An air gripper holds a 3.3 mm steel shank between two jaws; please design the one on the −y side. 500 a year, oil mist.

x runs back from the finger's tip, y from the middle between the fingers, z up from the finger's middle plane. The finger is 7.95 high, with its inner face at y −10, its outer at −15, and M3 threads at x 4 and 12. M3 × 8 cap screws should end flush outside.

Above the fingers, the opposite jaw spans x 3.5 to 15.5. It has a slot from z 12.6 to 19.8 with its floor at y 3.6, between plates that reach y −2.6. The upper plate, up to z 21, has a 115° vee pointing to +y, apex at x 9.5, y 1, root radius 1.3. The jaws must stop on that vee when empty, leaving 3.2 mm for the shank, which lies along x at about z 16.3 and must not slip up or down. Grip is 188 N at most with both jaws on the shank, at the pocket's inner end.

The shank and the vee both rub, so I mill the jaw from wear steel of 450 HB, hard as bought, and blacken it.

A tongue from z 12.85 to 19.55 enters the opposite slot with 0.25 mm free above and below, and chamfered lead-ins. It stops 0.3 mm short of the slot's floor, so it takes no blow when the jaws close empty; with a shank between them, the notch's floor takes it. A notch in it, 3.9 mm high with its floor at y 0.4, leaves the 3.2 mm pocket and stops the shank after 0.3 mm up or down; within that, only the grip's friction holds it. Above it a 115° wedge seats in the vee. Its nose radius is 1.6 mm against the root's 1.3, so the flanks meet first.

The notch as drawn misses the brief, since an oily shank can slip through that 0.3 mm. Its flat floor must become a 90° vee with the apex at y −0.28, z 16.35, which centres the 3.3 mm shank and holds it at the same depth as now.

The foot clasps the finger in an 8 mm channel with lips 1.5 mm deep. Counterbores 2.5 mm deep put the screw ends flush. At 188 N the tipping moment loads the inner screw with up to about 600 N, and bends the 7 × 12 mm column with only 21 MPa.

The model, in CadQuery:

```python
"""Tongue jaw."""

from math import radians, tan
import cadquery as cq

EDGE = 0.3  # edge breaks and lead-ins
PIVOT_Y = 12
LEVER_R = 3
FINGER_T = 5
SEAT = FINGER_T - LEVER_R  # from the pivot to the finger's inner face
TIP_HOLE, HOLE_PITCH = 4, 8
M3_CLEAR = 3.4
CAP_HEAD_BORE = 6
JAW_IN, JAW_OUT, JAW_SEAT = 4.5, 11.5, PIVOT_Y - SEAT
JAW_L, COLUMN_X, FOOT_H, CHANNEL_W = 15.5, 3.5, 10.5, 8
BRIDGE_Z, SHOULDER_Z, JAW_TOP, CROWN_Y = 11.2, 16.25, 21, 6.75
FORK_LOW = 12.6
FORK_HIGH = 19.8
JAW_GAP, TONGUE_TIP, TONGUE_ROOT = 0.25, 3.3, 2.9
POCKET_LOW, POCKET_HIGH, POCKET_FLOOR = 14.4, 18.3, 0.4
VEE_ANGLE, VEE_APEX, VEE_NOSE_R = 115, 1, 1.6
RELIEF_Y, RELIEF_Z, RELIEF_R, JAW_ROUND = 9.8, 10.5, 0.75, 1
JAW_BORE_DEPTH = 2.5
VEE_X = (COLUMN_X + JAW_L) / 2
VEE_SLOPE = tan(radians(90 - VEE_ANGLE / 2))
JAW_HOLES = [TIP_HOLE, TIP_HOLE + HOLE_PITCH]


def vee(apex_r):
    """The wedge at which the jaws meet, pointing to +y, in the plane of the crown."""
    half = (VEE_APEX + JAW_OUT) / VEE_SLOPE
    apex = (VEE_X, VEE_APEX)
    return (
        cq.Sketch()
        .polygon([apex, (VEE_X - half, -JAW_OUT), (VEE_X + half, -JAW_OUT), apex])
        .vertices(">Y")
        .fillet(apex_r)
        .reset()
    )


def jaw_foot(side):
    """The foot that straddles the lever, on the side y > 0 (1) or y < 0 (-1)."""
    inner = cq.Plane(origin=(0, side * JAW_IN, 0), xDir=(1, 0, 0), normal=(0, -side, 0))
    channel = cq.Workplane("XY").box(JAW_L, 2 * (JAW_OUT - JAW_SEAT), CHANNEL_W).translate((JAW_L / 2, side * JAW_OUT, 0))
    return (
        cq.Workplane("XY")
        .box(JAW_L, JAW_OUT - JAW_IN, FOOT_H)
        .translate((JAW_L / 2, side * (JAW_IN + JAW_OUT) / 2, 0))
        .faces("<Y" if side > 0 else ">Y")
        .edges("<X or <Z")
        .chamfer(EDGE)
        .cut(channel)
        .copyWorkplane(cq.Workplane(inner))
        .pushPoints([(x, 0) for x in JAW_HOLES])
        .cboreHole(M3_CLEAR, CAP_HEAD_BORE, JAW_BORE_DEPTH, JAW_OUT)
    )


foot = jaw_foot(-1)
low, high = FORK_LOW + JAW_GAP, FORK_HIGH - JAW_GAP

# Crown with the wedge
crown = (
    cq.Workplane("XY")
    .workplane(offset=high)
    .placeSketch(vee(VEE_NOSE_R).push([(VEE_X, 0)]).rect(JAW_L - COLUMN_X, 2 * CROWN_Y, mode="i").reset())
    .extrude(JAW_TOP - high)
    .faces(">Z")
    .edges("<Y")
    .fillet(JAW_ROUND)
    .faces(">Z")
    .edges()
    .filter(lambda e: -TONGUE_ROOT < e.Center().y < VEE_APEX)
    .chamfer(EDGE)
)

# Column and tongue
column = (
    cq.Workplane("YZ")
    .workplane(offset=COLUMN_X)
    .polyline([
        (-JAW_OUT, FOOT_H / 2), (-JAW_IN, FOOT_H / 2), (-JAW_IN, BRIDGE_Z), (-TONGUE_ROOT, BRIDGE_Z), (-TONGUE_ROOT, low),
        # Lead-ins that guide the tongue between the other jaw's plates
        (TONGUE_TIP - EDGE, low), (TONGUE_TIP, low + EDGE),
        (TONGUE_TIP, POCKET_LOW), (POCKET_FLOOR, POCKET_LOW), (POCKET_FLOOR, POCKET_HIGH), (TONGUE_TIP, POCKET_HIGH),
        (TONGUE_TIP, high - EDGE), (TONGUE_TIP - EDGE, high),
        (-CROWN_Y, high), (-CROWN_Y, SHOULDER_Z), (-RELIEF_Y, SHOULDER_Z), (-RELIEF_Y, RELIEF_Z), (-JAW_OUT, RELIEF_Z),
    ])
    .close()
    .extrude(JAW_L - COLUMN_X)
    .edges(cq.selectors.NearestToPointSelector((VEE_X, -RELIEF_Y, SHOULDER_Z)))
    .fillet(JAW_ROUND)
    .edges(cq.selectors.NearestToPointSelector((VEE_X, -RELIEF_Y, RELIEF_Z)))
    .fillet(RELIEF_R)
)

result = crown.union(column).union(foot)
```
